- Leads all of a fan's air out through the slots in a robot's cover, so that none returns inside.
- Datum: the centre of the fan's outlet face. Air flows rearward.
- Fan: 40 mm square, 37.4 mm bore, four M3 screws on a 32 mm pitch.
- The slots fill a field 73.5 mm wide and 38 mm high, centred on the fan. They are upright, and the outermost one on each side is only 31 mm long.
- The cover is curved inside. Its axis is upright, 58.8 mm in front of the datum; its radius is about 84 mm at the fan's height, 89 mm at 23 mm lower and 75 mm at 23 mm higher.
- Foam 3 mm thick lines the cover round the slots and should be squeezed by 1 mm.
- The cover is lowered on from above.
- Warm, dry air; no load. 3,000 a year.

The duct has to spread a 37 mm round stream over a field twice as wide, and end on a curved wall. I make it a shallow tray, 88 by 46 mm with 16 mm corners, whose 84 by 42 mm inside takes in the whole slot field.

The ends of its walls follow the cover's inside at a distance of 2 mm. That squeezes the 3 mm foam by 1 mm all round and takes up small errors of position.

The floor is 2 mm thick, with a 37.4 mm opening to match the fan and four 3.4 mm holes, so the fan's own screws hold the duct. It carries no load, so polypropylene will do. The walls have 0.7° of draft on both sides and leave the mould in a straight pull.

The part in CadQuery (millimetres):

```python
"""Fan duct. The origin is the centre of the fan's outlet face; z points rearward, with the air, and y points down."""

from math import radians, tan
import cadquery as cq

CLEAR = 3.4
PCB = 1.6  # board thickness
RING_TOP = 62
BODY_CURVE = ((94.4, RING_TOP), (93.8, 147), (36, 203), (0, 203))  # Bezier poles: radius, height
CLOTH = 0.5
SHELL_WALL = 2.2
SEAL_T = 3
SEAL_SQUEEZE = 1
COLUMN_T = 2
TAB_Y = 22
MAIN_Z = 112
MAIN_STANDOFF = 10
CHIP_T = 3
THERMAL_T = 1.5
THERMAL_SQUEEZE = 0.3
SINK_BASE = 3
FIN_H = 10
DUCT_WALL, DUCT_REACH, AIR_DUCT = 2, 34, (88, 46, 16)  # the walls are cut to the cover within this reach; the tray's outside: wide, high, corner
DUCT_GAP, DUCT_DRAFT = SEAL_T - SEAL_SQUEEZE, 0.7
SINK_RISE = CHIP_T + THERMAL_T - THERMAL_SQUEEZE
SINK_TOP = SINK_RISE + SINK_BASE + FIN_H
FAN_T = 10  # depth of the frame
FAN_P = 32  # pitch of the four screw holes
FAN_BORE = 37.4  # the fan's bore, and the opening in the duct's floor
FAN_Y = TAB_Y - COLUMN_T + MAIN_STANDOFF + PCB + SINK_TOP + FAN_T  # the outlet face, behind the cover's axis


def slope(angle):
    return tan(radians(angle))


def block(w, h, r, start, end, draft):
    """A solid along z with round corners: w by h at start, widening by the draft toward end."""
    grow = max((end - start) * slope(draft), 0)
    outline = cq.Sketch().rect(w + 2 * grow, h + 2 * grow).vertices().fillet(r + grow)
    base, height = (end, start - end) if grow else (start, end - start)
    return cq.Workplane("XY", origin=(0, 0, base)).placeSketch(outline).extrude(height, taper=abs(draft))


def inside(poles, inset, last=1.0):
    """Points that lie inset inside a Bezier curve."""
    curve = cq.Edge.makeBezier([cq.Vector(*p) for p in poles])
    steps = [last * k / 16 for k in range(17)]
    places = [(curve.positionAt(s), curve.tangentAt(s)) for s in steps]
    return [(p.x - t.y * inset, p.y + t.x * inset) for p, t in places]


def onward(near, end, z):
    """Where the line from near through end reaches the height z."""
    return end[0] + (end[0] - near[0]) * (z - end[1]) / (end[1] - near[1]), z


def body_room(gap):
    """The room inside the shell, less a gap all round."""
    line = inside(BODY_CURVE, CLOTH + SHELL_WALL + gap, 0.95)
    line = [onward(line[1], line[0], RING_TOP - 6), *line]
    return (
        cq.Workplane("XZ")
        .spline(line)
        .lineTo(0, line[-1][1])
        .lineTo(0, line[0][1])
        .close()
        .revolve(360, (0, 0, 0), (0, 1, 0))
    )


wide, high, corner = AIR_DUCT
room = body_room(DUCT_GAP).translate((0, -FAN_Y, -MAIN_Z)).rotate((0, 0, 0), (1, 0, 0), 90)
air = block(wide - 2 * DUCT_WALL, high - 2 * DUCT_WALL, corner - DUCT_WALL, DUCT_WALL, DUCT_REACH, DUCT_DRAFT)
bore = cq.Workplane("XY").circle(FAN_BORE / 2).extrude(DUCT_WALL)
screws = cq.Workplane("XY").rarray(FAN_P, FAN_P, 2, 2).circle(CLEAR / 2).extrude(DUCT_WALL)

result = (
    block(wide, high, corner, 0, DUCT_REACH, -DUCT_DRAFT)
    .intersect(room)
    .cut(air)
    .cut(bore)
    .cut(screws)
)
```
